Right front arm of a folding 1 kg quadcopter. It carries motor, leg and wires, and swings on an upright hinge. Datum: hinge axis; x outward, y forward, z up from its resting face.

- Bushes: 11.08 mm diameter at z 11.2 to 13.2; 7.68 mm at z 0 to 2. The frame's slot spans z -0.5 to 13.5.
- Between them: an 8.5 mm spring standing at z 2, then a 9 mm cam that slides but must not turn. Its lugs are 2.5 wide, 11.6 across, 31° from x toward y.
- Motor: 26 mm seat at (157.5, 4, -1), leaning 4.5° inward; four M2 on 19 mm, at 45°. The inner two also hold the leg, 7.3 below the seat.
- A 1.3 mm cover, 14 wide, closes the top after wiring.
- Five wires leave at y 7.9, z 6.8. Two of them come up from the leg, through the pod's floor near x 160, y 4.
- Open stop: frame against the flank at y 11.2. Folded stop, 111.4° further back: frame against the other flank, near x 21, y -3.
- 30 N upward at x 150; 30 N sideways at the motor.
- 4,000 a year.

The landing sets the section: 30 N at 150 mm bends the root with 4.5 N m. At 4,000 a year a mould pays, and PA6-GF30 gives stiffness at low mass. The arm is a trough with 1.3 mm walls and a keel, about 17 mm deep near the root and 13 mm at the motor. It is open upward, so that one core forms channel, motor pod and hinge pocket, and wires are laid in from above.

The hinge pocket is 9.2 mm wide with two keyways for the cam's lugs. Beside it the wires pass a tunnel of 3.5 x 5.8 mm, formed by a slide. It is closed all round, because its roof carries the stop's load from the flank to the 14 mm barrel.

In the pod, bosses take the four screws. The outer heads sit 3 mm under the motor; the inner holes run through to the leg. The holes stand upright as the mould opens, and are wide enough for the leaning screws. Hollow blends of 10 mm radius join arm and pod.

The part in CadQuery (millimetres):

```python
"""Front arm right. It is drawn as the left arm, with y backward, and mirrored in the last line.
Heights are the aircraft's: the resting face, the brief's z 0, lies at z 60.8 (ROOT_Z)."""

import math
import cadquery as cq

DRAFT = 1.0
BOSS = 4.4
CAM_D = 9
CAM_POCKET = 9.2
CAM_RISE = 1.2
CAM_T = 3.2
CAM_TIP = 5.7
PRELOAD = 6  # at either stop the cam's tooth still stands this many degrees up its 45 degree flank, and holds the arm with 0.3 N m
LUG_R = 5.8
KEYWAY_D = 2.7
HINGE_SPRING = dict(wire=1.1, outer=8.5, active_coils=2, free_length=8.9, fitted_length=6.6)
HINGE_SEAT = 18
SHIM_T = 0.5
JOURNAL_L = 6.9
UPPER_BUSH = (11, 2)
LOWER_BUSH_D = 7.6
FRONT_SWEEP = -25
FRONT_OFFSET = -4
FRONT_L = 157.5
FRONT_GROOVE = 28
BROW_TOP = 78.8
ROOT_TOP = 74
BARREL_D = 14
ROOT_HALF = 7.2
LEDGE_TOP = BROW_TOP - HINGE_SEAT - SHIM_T
LEDGE_Z = 55.6
FRONT_ROWS = [(7, 7, 73.9, 62.5, 61, 0), (11, 7, 73.7, 62.2, 60.5, 0), (26, 7.2, 72.6, 61, 54.5, 0), (FRONT_L, 7, 60.7, 52, 46.7, 0)]
FRONT_POD_Z, FRONT_CANT, FRONT_POD_H = 59.8, 4.5, 7.3
KEEL_HALF, POD_BLEND = 2, 10
ARM_WALL, STRIP_T = 1.3, 1.3
MOTOR_D = 26
MOTOR_PCD, MOTOR_SEAT = 19, 3


def tan(degrees):
    return math.tan(math.radians(degrees))


def sin(degrees):
    return math.sin(math.radians(degrees))


def cos(degrees):
    return math.cos(math.radians(degrees))


def outline(points, blends):
    """A closed outline whose corners are blended over a length, one for each corner."""
    points = [cq.Vector(*p) for p in points]
    corners = [[p + (q - p).normalized() * min(b, 0.42 * (q - p).Length) for q in (points[k - 1], points[(k + 1) % len(points)])]
               for k, (p, b) in enumerate(zip(points, blends))]
    edges = []
    for k, (a, b) in enumerate(corners):
        if blends[k]:
            edges.append(cq.Edge.makeBezier([a, points[k], b]))
        edges.append(cq.Edge.makeLine(b, corners[(k + 1) % len(points)][0]))
    return cq.Wire.assembleEdges(edges)


def block(x0, x1, y0, y1, z0, z1, draft=0.0):
    """A rectangle at z0, drawn to z1 and narrowing by the draft."""
    w, h, less = x1 - x0, y1 - y0, 2 * abs(z1 - z0) * tan(draft)
    return (
        cq.Workplane("XY", origin=((x0 + x1) / 2, (y0 + y1) / 2, z0))
        .rect(w, h)
        .workplane(offset=z1 - z0)
        .rect(w - less, h - less)
        .loft(ruled=True)
        .val()
    )


def post(d, z0, z1, at=(0, 0), draft=0.0):
    """A round post or hole of diameter d at z0, narrowing toward z1 by the draft."""
    plane, high = cq.Plane((*at, z0), (1, 0, 0), (0, 0, z1 - z0)), abs(z1 - z0)
    solid = cq.Solid.makeCone(d / 2, d / 2 - high * tan(draft), high) if draft else cq.Solid.makeCylinder(d / 2, high)
    return solid.moved(cq.Location(plane))


def slot(w, h, z0, z1, draft=0.0):
    """A slot, w along x."""
    less = 2 * abs(z1 - z0) * tan(draft)
    return (
        cq.Workplane("XY", origin=(0, 0, z0))
        .slot2D(w, h)
        .workplane(offset=z1 - z0)
        .slot2D(w - less, h - less)
        .loft(ruled=True)
        .val()
    )


def whole(half):
    """A half outline and its mirror image in x."""
    return [*half, *((-p[0], *p[1:]) for p in reversed(half))]


def point(place, x=0.0, y=0.0, z=0.0):
    return (place * cq.Location((x, y, z))).toTuple()[0]


def group(shapes):
    return cq.Workplane("XY").newObject(shapes)


CAM_LIFT = CAM_D / 2 * sin(PRELOAD)
CAM_Z = CAM_TIP - CAM_RISE + CAM_LIFT
POCKET_FLOOR = CAM_Z + CAM_T + HINGE_SPRING["fitted_length"]
FRONT_DROP = JOURNAL_L - CAM_TIP
ALONG_X = cq.Location(cq.Plane.named("YZ"))  # a sketch in (y, z), drawn along x
FRONT_POD = cq.Location((FRONT_L, FRONT_OFFSET, FRONT_POD_Z), (0, 1, 0), -FRONT_CANT)
MOTOR_SCREWS = [(MOTOR_PCD / 2 * cos(a), MOTOR_PCD / 2 * sin(a)) for a in (45, -45, 135, -135)]


def keyed_pocket(z0, z1):
    """The pocket in which a hinge's sliding cam runs, with its keyways along x."""
    return post(CAM_POCKET, z1, z0, draft=-0.5).fuse(slot(2 * LUG_R + 0.15, KEYWAY_D - 0.05, z1, z0, -0.5))


def beam(rows, wall=0.0, past=0.0):
    """An arm's channel up to the seam with its strip, or the room inside it."""
    def section(x, half, top, edge, keel, aside):
        seam = top - STRIP_T + past
        low = half - wall - (top - STRIP_T - edge) * tan(DRAFT)
        side = [(KEEL_HALF - wall / 4, keel + 1.1 * wall), (low, edge + wall / 2), (half - wall + past * tan(DRAFT), seam)]
        return outline([(x, y + aside, z) for y, z in whole(side)], [1.5, 1.2, 0, 0, 1.2, 1.5])
    return cq.Solid.makeLoft([section(*row) for row in rows], True)


def row_at(rows, x):
    a, b = next(((a, b) for a, b in zip(rows, rows[1:]) if x <= b[0]), rows[-2:])
    return tuple(p + (q - p) * (x - a[0]) / (b[0] - a[0]) for p, q in zip(a, b))


def pod_blend(rows, aside, levels):
    """The hollow blends between an arm's sides and its pod; levels are (height, the pod's centre and radius there, the arm's half width)."""
    def section(z, x, r, half):
        pod, arcs = cq.Vector(x, 0, z), []
        for s in (1, -1):
            y = aside + s * (half + POD_BLEND)
            centre = cq.Vector(x - math.sqrt((r + POD_BLEND) ** 2 - y ** 2), y, z)
            a, b = cq.Vector(0, -s, 0), (pod - centre).normalized()
            arcs.append([centre + v.normalized() * POD_BLEND for v in (a, a + b, b)])
        return cq.Wire.assembleEdges([
            cq.Edge.makeThreePointArc(*arcs[0]),
            cq.Edge.makeLine(arcs[0][2], arcs[1][2]),
            cq.Edge.makeThreePointArc(*arcs[1][::-1]),
            cq.Edge.makeLine(arcs[1][0], arcs[0][0]),
        ])
    blend = cq.Solid.makeLoft([section(*level) for level in levels], True)
    return blend.intersect(beam([(x, half + POD_BLEND, top - 0.1, edge + 2, keel + 1, y) for x, half, top, edge, keel, y in rows[-2:]]))


def motor_room():
    return post(MOTOR_D + 0.6, 0, 10, draft=-DRAFT)


FRONT_BEAM = cq.Location((0, FRONT_OFFSET, 0))
FRONT_CAM_TURN = 90 + FRONT_GROOVE + PRELOAD - FRONT_SWEEP
ROOT_Z = LEDGE_TOP + SHIM_T


def front_room(wall=ARM_WALL):
    rows = [row_at(FRONT_ROWS, 8.4), *FRONT_ROWS[1:-1], row_at(FRONT_ROWS, FRONT_L - 8)]
    floor = FRONT_POD * cq.Location((0, 0, wall - FRONT_POD_H))
    channel = beam(rows, wall, 3).moved(FRONT_BEAM).cut(
        block(-13.5 - 1.2 * wall, 20, -20, 20, -20, -0.05).moved(floor),
        block(0, 7.15 + wall, -20, 20, ROOT_TOP + 3, LEDGE_Z, -0.6),
    )
    return [channel, post(MOTOR_D - 2 * wall, 0.1, wall - FRONT_POD_H, draft=FRONT_CANT + DRAFT).moved(FRONT_POD)]


def cable_tunnel(start=-8):
    """It is closed all round, since its roof takes the stop's load to the barrel"""
    return block(FRONT_OFFSET - 5.6, FRONT_OFFSET - 2.1, 64.5, 70.3, 10, start, -0.6).moved(ALONG_X)


def front_root_holes():
    turn = cq.Location((0, 0, 0), (0, 0, 1), FRONT_CAM_TURN)
    return [
        keyed_pocket(ROOT_TOP + 1, BROW_TOP - FRONT_DROP - POCKET_FLOOR).moved(turn),
        post(UPPER_BUSH[0], ROOT_TOP - UPPER_BUSH[1], ROOT_TOP + 1),
        post(LOWER_BUSH_D, ROOT_Z - 1, ROOT_TOP),
        cable_tunnel(),
    ]


def front_pod_holes():
    """They stand upright, as the mould opens, and are wide enough for the canted screws."""
    def upright(d, p, z, draft):
        return post(d, 6, -6, draft=draft).moved(cq.Location(point(FRONT_POD, *p, z)))

    under = block(-20, 20, -20, 20, -MOTOR_SEAT, -FRONT_POD_H - 3).moved(FRONT_POD)
    return [
        *(upright(2.6, p, -MOTOR_SEAT / 2, 0) for p in MOTOR_SCREWS[:2]),
        *(upright(2.7, p, -FRONT_POD_H / 2, -0.5) for p in MOTOR_SCREWS[2:]),
        *(upright(4.1, p, -MOTOR_SEAT - 0.8, -0.6).intersect(under) for p in MOTOR_SCREWS[:2]),
    ]


def make_front_arm():
    lean = FRONT_CANT + DRAFT
    pod = post(MOTOR_D, 0, -FRONT_POD_H, draft=lean).moved(FRONT_POD)
    blend = pod_blend(FRONT_ROWS, 0, [(FRONT_POD_Z + z, FRONT_L + x, r, half) for z, x, r, half in ((-9, 0.7, 12, 6.6), (-1.6, 0.1, 12.8, 6.9), (2, 0.1, 12.7, 6.8))])
    bosses = [
        post(d, 0, 0.5 - FRONT_POD_H, p, -lean).intersect(post(MOTOR_D - 1, 1, -FRONT_POD_H, draft=lean)).moved(FRONT_POD)
        for p, d in zip(MOTOR_SCREWS, (6, 6, BOSS + 0.3, BOSS + 0.3))
    ]
    return (
        cq.Workplane(obj=beam(FRONT_ROWS).moved(FRONT_BEAM))
        .union(group([blend.moved(FRONT_BEAM)]))
        .cut(group([
            motor_room().moved(FRONT_POD),
            block(-13.5, 20, -20, 20, -FRONT_POD_H, -20, -lean).moved(FRONT_POD),
        ]))
        .union(group([
            pod,
            post(BARREL_D, ROOT_TOP, ROOT_Z, draft=0.6),
            block(-1, 8, FRONT_OFFSET - ROOT_HALF, FRONT_OFFSET + ROOT_HALF, ROOT_TOP, ROOT_Z, 0.6),
        ]))
        .cut(group(front_room()))
        .union(group(bosses))
        .cut(group([
            *front_root_holes(),
            *front_pod_holes(),
            post(8, -FRONT_POD_H - 1, -4, (2.5, 0)).moved(FRONT_POD),
        ]))
    )


result = make_front_arm().mirror("XZ")
```
